A cylinder on a robot hangs on two pins, each carrying a spherical bearing, and on each pin the bearing's inner ring must be clamped endwise by a cap. Design the ring between inner ring and cap. Taking the inner ring's outer face as zero: that face is flat from 40 to 45 mm diameter, the pin is 40 mm across and ends at 7.5 mm, and the cylinder's eye, which rocks round the pin, ends at 6 mm and is open to 57 mm diameter. The cap is a flat disc of 92 mm, drawn on by a bolt through the pin with up to 40 kN. It must press on the ring alone and touch neither pin nor eye. 2,000 rings a year, outdoors or in dusty halls.

The length settles the clamping. At 8 mm the ring stands 0.5 mm beyond the pin, so the bolt's force reaches the bearing and not the pin's end. The cap then also clears the rocking eye by 2 mm.

The outside is 46 mm. With a 0.5 mm chamfer that still reaches the edge of the inner ring's flat, and it leaves 5.5 mm all round to the eye's opening. The bore of 40.1 mm slides over the pin by hand.

The smallest contact is on the bearing's face, π/4 x (45² − 41.1²) = 264 mm² between the chamfers, so 40 kN press with about 150 MPa. I choose 42CrMo4, which takes that without settling and keeps the bolt tight. The ring is turned and bored from bar, parted off, and faced to length because its two ends must be parallel. Blackening gives light protection against rust.

The part in CadQuery (millimetres):

```python
"""Pin spacer."""

import cadquery as cq

PIN_D = 40

PIN_SPACER = (PIN_D + 0.1, 46, 8)
bore, d, length = PIN_SPACER

# a lead-in chamfer on each square outside corner
result = (
    cq.Workplane("XY")
    .circle(d / 2)
    .circle(bore / 2)
    .extrude(length)
    .faces("|Z")
    .edges()
    .chamfer(0.5)
)
```
